- Closes the fan end of a motor housing and carries the rear bearing. 30,000 a year, IP55.
- Datum: the housing's end face, z positive outwards, on the motor's axis.
- Housing: bore 177, 6 deep; four M6 threads on radius 99, at top, bottom and sides. The joint is put together with sealing compound.
- Two wire tunnels end in that face, up to 23 either side of the vertical and 99 above the axis. They must be closed.
- Bearing: 62 x 16, z 8 to 24, free to slide, with a spring washer 2.8 high behind it.
- Shaft: 30. A rubber lip seal rubs on a face at z 32.
- Winding: live, stands out of the housing to z 10.5 between radii 53 and 79. The shield must stay clear of it.
- Fan cowl: M5 screws at top and both sides, seats at radius 111 and z 10, sloping 10°.
- Air leaves past the shield between radii 93 and 109. The housing's fins leave openings over 12 there, at 45, 80, 100, 123, 138, 146 and 170° either side of the top.
- Load: about 300 N across, 120 N outwards.

The bearing has to slide in its seat but not creep as the motor warms. Cast iron expands nearly like the bearing ring, so the seat can be 62.03 mm and stay so. The seat and the 176.98 mm spigot are turned in one chucking, which keeps the rotor central. Both fits are fine enough to need gauging.

The load is small, and a 7 mm wall carries it. Four lugs, 18 mm deep, take the housing bolts. Three of them run on outwards to carry the cowl, with M5 holes that end in the bolt holes.

Sand casting forms the awkward parts, with only their joint faces left to turn: a 5 mm flap over the wire tunnels, and 14 ribs, 5 mm wide, that bar the openings between the fins. The seat's floor leaves 2.8 mm for the washer, and the bore clears the shaft by 0.3 mm all round. The lugs are thick on a thin wall, so the first castings need checking there.

CAD program (FreeCAD, mm):

```python
"""Rear shield."""

import math

import FreeCAD as App
import Part
from FreeCAD import Vector

MIDDLE = 150
DRAFT = 1.5
SAND_STOCK = 2
CLEAR = {4: 4.5, 5: 5.5, 6: 6.6}
SIDES, QUARTERS = (-1, 1), (0, 90, 180, 270)
FRAME_L = 196
BARREL_R = 93
REAR = MIDDLE + FRAME_L / 2
REGISTER_R = 88.5
REGISTER_L = 5
REGISTER_PLAY = 0.02
BOLT_R = 99
LUG_R = 106
LUG_W = 14
LUG_L = 18
DUCT_Y = 15
DUCT_W = 14
DUCT_TOP = 99
DUCT_WALL = 3.5
SKIRT_R, SHAFT_GAP = 83.5, 0.3
BEARING_NDE = (30, 62, 16)
NDE_AT = 256
WAVE_H = 2.8
SEAL_NDE = 280
REAR_HUB = 7
SLIP = 0.03
SWING_R, HUB_R, FIT_R = 116, 53, REGISTER_R - REGISTER_PLAY / 2
NDE_FLOOR = NDE_AT + BEARING_NDE[2] + WAVE_H - REAR
NDE_R, NDE_BORE = (BEARING_NDE[1] + SLIP) / 2, BEARING_NDE[0] / 2 + SHAFT_GAP
NDE_LUGS = [(BARREL_R, SEAL_NDE - REAR), (BARREL_R, LUG_L), (SWING_R, LUG_L)]
NDE_SPIGOT = [(FIT_R - 0.5, -REGISTER_L), (FIT_R, 0.5 - REGISTER_L), (FIT_R, 0), (SWING_R, 0)]
NDE_SEAT = [(HUB_R, REAR_HUB), (NDE_R + 0.5, REAR_HUB), (NDE_R, REAR_HUB + 1), (NDE_R, NDE_FLOOR), (NDE_BORE, NDE_FLOOR),
            (NDE_BORE, SEAL_NDE - REAR)]
COWL_AT = 246
COWL_T = 1
COWL_SCREW_Z, COWL_SEAT_R, COWL_SLOPE = 12, 112, 10
GUARD_RIBS, RIB_W, RIB_L = [90 + s * a for s in SIDES for a in (45, 80, 100, 123, 138, 146, 170)], 5, 8  # bar the cowl's mouth where no fin does
SCREW_Z = COWL_AT - REAR + COWL_SCREW_Z
ORIGIN, X_AXIS, Z_AXIS = Vector(0, 0, 0), Vector(1, 0, 0), Vector(0, 0, 1)


def outline(*corners):
    """A wire in XY through corners (u, v) or (u, v, radius)."""
    points = [Vector(c[0], c[1], 0) for c in corners]
    ends, arcs = [], []
    for i, corner in enumerate(corners):
        p = points[i]
        if len(corner) == 2:
            ends.append((p, p))
            arcs.append(None)
            continue
        radius = corner[2]
        back = (points[i - 1] - p).normalize()
        ahead = (points[(i + 1) % len(points)] - p).normalize()
        half = back.getAngle(ahead) / 2
        inward = (back + ahead).normalize()
        start = p + back * (radius / math.tan(half))
        end = p + ahead * (radius / math.tan(half))
        middle = p + inward * (radius / math.sin(half) - radius)
        ends.append((start, end))
        arcs.append(Part.Arc(start, middle, end).toShape())
    edges = []
    for i, arc in enumerate(arcs):
        if arc:
            edges.append(arc)
        edges.append(Part.LineSegment(ends[i][1], ends[(i + 1) % len(ends)][0]).toShape())
    return Part.Wire(edges)


def turned(*corners):
    """The outline (r, z) revolved about Z."""
    face = Part.Face(outline(*corners)).rotated(ORIGIN, X_AXIS, 90)
    return face.revolve(ORIGIN, Z_AXIS, 360)


def around(shape, angle):
    return shape.rotated(ORIGIN, Z_AXIS, angle)


def shield_lug(reach, slope):
    """A drafted lug along X; its end is at reach where z = 0 and leans in by slope."""
    root = SKIRT_R + 3
    lean = 2.5 / (COWL_SEAT_R + 6 - root)

    def section(z):
        inset = (z + SAND_STOCK) * math.tan(math.radians(DRAFT)) * math.hypot(1, lean)
        end = reach - z * math.tan(math.radians(slope))
        wide = LUG_W / 2 + 3 - inset
        narrow = wide - lean * (end - root)
        return outline((root, -wide), (end, -narrow), (end, narrow), (root, wide)).translated(Vector(0, 0, z))

    return Part.makeLoft([section(-SAND_STOCK), section(LUG_L + SAND_STOCK)], True, True)


def shield_rib(inner, outer, width, radius, top):
    """A drafted bar along X, up to z = top, with its outer corners rounded."""
    def section(z):
        inset = (z + SAND_STOCK) * math.tan(math.radians(DRAFT))
        end, half, r = outer - inset, width / 2 - inset, radius - inset
        return outline((inner, -half), (end, -half, r), (end, half, r), (inner, half)).translated(Vector(0, 0, z))

    return Part.makeLoft([section(-SAND_STOCK), section(top)], True, True)


def rear_shield_casting():
    s, seat, bore = SAND_STOCK, BEARING_NDE[1] / 2 - SAND_STOCK, BEARING_NDE[0] / 2 - SAND_STOCK
    floor, face = NDE_FLOOR - s, SEAL_NDE - REAR + s
    slope = math.radians(COWL_SLOPE)
    cowl_lug = shield_lug(COWL_SEAT_R - COWL_T / math.cos(slope) + SCREW_Z * math.tan(slope), COWL_SLOPE)
    parts = [around(cowl_lug, a) for a in QUARTERS[:3]]
    parts.append(around(shield_lug(LUG_R, DRAFT), QUARTERS[3]))
    # a flap closes the lead ducts
    half = DUCT_Y + DUCT_W / 2 + DUCT_WALL + 1
    parts.append(around(shield_rib(SKIRT_R + 2, DUCT_TOP + DUCT_WALL, 2 * half, 4, 5), 90))
    rib = shield_rib(LUG_R - 20, LUG_R, RIB_W, 2, RIB_L)
    parts += [around(rib, a) for a in GUARD_RIBS]
    body = turned((bore, face), (36, face), (42, 26, 4), (BARREL_R - 1, 26, 12), (BARREL_R, -s), (REGISTER_R + s + 0.3, -s),
                  (REGISTER_R + s, -REGISTER_L - s), (SKIRT_R + 0.5, -REGISTER_L - s), (SKIRT_R - 0.5, 19, 7), (40, 19, 4),
                  (39, REAR_HUB - s), (seat, REAR_HUB - s), (seat - 0.7, floor, 2), (bore - 0.4, floor))
    return body.multiFuse(parts).removeSplitter()


shield = rear_shield_casting()
shield = shield.common(turned(*NDE_SEAT, *NDE_LUGS, *NDE_SPIGOT[::-1], (HUB_R, -REGISTER_L)))

bolt_hole = Part.makeCylinder(CLEAR[6] / 2, LUG_L + 2, Vector(BOLT_R, 0, -1))
holes = [around(bolt_hole, a) for a in QUARTERS]
slope = math.radians(COWL_SLOPE)
screw_hole = Part.makeCylinder(2.5, COWL_SEAT_R - BOLT_R, Vector(COWL_SEAT_R, 0, SCREW_Z),
                               Vector(-math.cos(slope), 0, -math.sin(slope)))
holes += [around(screw_hole, a) for a in QUARTERS[:3]]

result = shield.cut(holes).removeSplitter()
Part.show(result)
```
